Most of the electrics of a machine console go on one plate, which is wired on the bench and then put in from behind.

Heights are from the console's underside, widths from its middle. The rear opening is 554 wide, from height 27 to 688. Inside, two welded bars have M5 threads at -250, 0 and 250, at heights 55 and 660.

The plate carries about 7 kg, on M4 screws: three stepper drivers, 52 wide (two screws, 146 apart); a height controller, 150 wide (120 by 116); a power supply, 240 wide (200 by 141); a mains filter, 70 wide (136 apart); and a 430 mm DIN rail (410 apart). A 120 by 80 relay board stands on M3 standoffs, 110 by 70. Eleven cables of 4 mm pass through to the front panel.

The plate must be earthed and must give the units a good earth contact. Nobody can reach behind it once it is in. Quantity: 24 a year.

To go in fully wired, the plate has to pass the rear opening, so it is 540 by 645, with 7 to spare at the sides and 8 above and below.

Galvanised sheet needs no paint, so each unit's foot and the earth stud touch bare metal. It is 2 mm thick, laser cut and folded. Lips of 15 along top and bottom, turned toward the rear, stiffen these edges across the width. From bar to bar, over 605, the flat sheet carries alone, which is enough: a push of 50 N at mid-height, spread over the width, bends it by 3 mm and stresses it with 21 N/mm².

Eighteen holes of 5.4 take pressed-in M4 nuts, so every unit can be changed from the rear. The relay board's standoffs are pressed in too. Drivers and height controller share the top row, supply and relay board the middle, and filter and DIN rail the bottom.

Six screws hold the plate. Their holes are 6.6 for M5, which takes up the error of welded bars. An 80 mm hole between the height controller and the drivers passes the eleven cables, with room for a grommet.

The earth stud is an M6, pressed into a hole of 6.0 from the front, so the machine's earth lead is tightened from the rear with one spanner. In a plain 6.6, an M6 screw would turn with its nut, and nobody could hold its head once the plate is in.

CAD program (CadQuery, mm):

```python
"""Chassis plate. x runs from the console's middle, y back from its front edge, and z up from its underside.
The places of units and holes are seen from behind, with their x to the right."""

import cadquery as cq

LOOM_HOLE = 80
SKIN_T = 2
CONSOLE_H = 715
CHASSIS_Y, CHASSIS_W, CHASSIS_Z, LIP = 400, 540, 35, 15  # it passes the rear opening with 7 to spare at the sides and 8 above and below
CHASSIS_H = CONSOLE_H - 2 * CHASSIS_Z
CHASSIS_BAR_Z = (55, CONSOLE_H - 55)
CHASSIS_BAR_SCREWS = (-250, 0, 250)
CHASSIS_SCREWS = [(x, z) for x in CHASSIS_BAR_SCREWS for z in CHASSIS_BAR_Z]
DRIVERS = [(220, 560), (140, 560), (60, 560)]
DRIVER_SCREWS = (0, 146)
HEIGHT_UNIT_AT = (-160, 560)
HEIGHT_UNIT_SCREWS = (120, 116)
SUPPLY_AT = (130, 370)
SUPPLY_SCREWS = (200, 141)
BOARD_AT = (-160, 370)
BOARD_SCREWS = (110, 70)
MAINS_FILTER_AT = (-220, 180)
MAINS_FILTER_SCREWS = (0, 136)
DIN_AT = (42, 190)
DIN_SCREWS = (410, 0)
CHASSIS_HOLE, EARTH_AT = (-26, 560), (150, 90)
CLEAR = {3: 3.4, 4: 4.5, 5: 5.5, 6: 6.6, 8: 9, 10: 11, 12: 13.5}
CLINCH = 5.4  # hole for a self-clinching nut M4
BEND_R = SKIN_T  # inside the bends
LEFT = (-1, 0, 0)
BACK = (0, 1, 0)
SIDES = (1, -1)


def grid(dx, dy, about=(0, 0)):
    """The corners of a rectangle; two points if one side is 0."""
    return sorted({(about[0] + i * dx / 2, about[1] + j * dy / 2) for i in SIDES for j in SIDES})


def block(y, z, height, r):
    """A block as wide as the chassis and as deep as its lips, with its front edges along x rounded."""
    return (
        cq.Workplane("XY", origin=(0, y, z))
        .box(CHASSIS_W, LIP, height, centered=(True, False, False))
        .edges("|X and <Y")
        .fillet(r)
    )


CHASSIS_FACE = cq.Plane(origin=(0, CHASSIS_Y + SKIN_T, 0), xDir=LEFT, normal=BACK)
UNIT_SCREWS = [
    *(p for at in DRIVERS for p in grid(*DRIVER_SCREWS, at)),
    *grid(*HEIGHT_UNIT_SCREWS, HEIGHT_UNIT_AT),
    *grid(*SUPPLY_SCREWS, SUPPLY_AT),
    *grid(*MAINS_FILTER_SCREWS, MAINS_FILTER_AT),
    *grid(*DIN_SCREWS, DIN_AT),
]

folded = block(CHASSIS_Y, CHASSIS_Z, CHASSIS_H, BEND_R + SKIN_T).cut(
    block(CHASSIS_Y + SKIN_T, CHASSIS_Z + SKIN_T, CHASSIS_H - 2 * SKIN_T, BEND_R)
)

result = (
    folded.copyWorkplane(cq.Workplane(CHASSIS_FACE))
    .pushPoints(CHASSIS_SCREWS)
    .hole(CLEAR[6], SKIN_T)
    .pushPoints(UNIT_SCREWS)
    .hole(CLINCH, SKIN_T)
    .pushPoints([EARTH_AT])
    .hole(6, SKIN_T)  # clinched stud M6, pressed in from the front
    .pushPoints(grid(*BOARD_SCREWS, BOARD_AT))
    .hole(4.2, SKIN_T)  # clinched standoffs
    .pushPoints([CHASSIS_HOLE])
    .hole(LOOM_HOLE, SKIN_T)
)
```
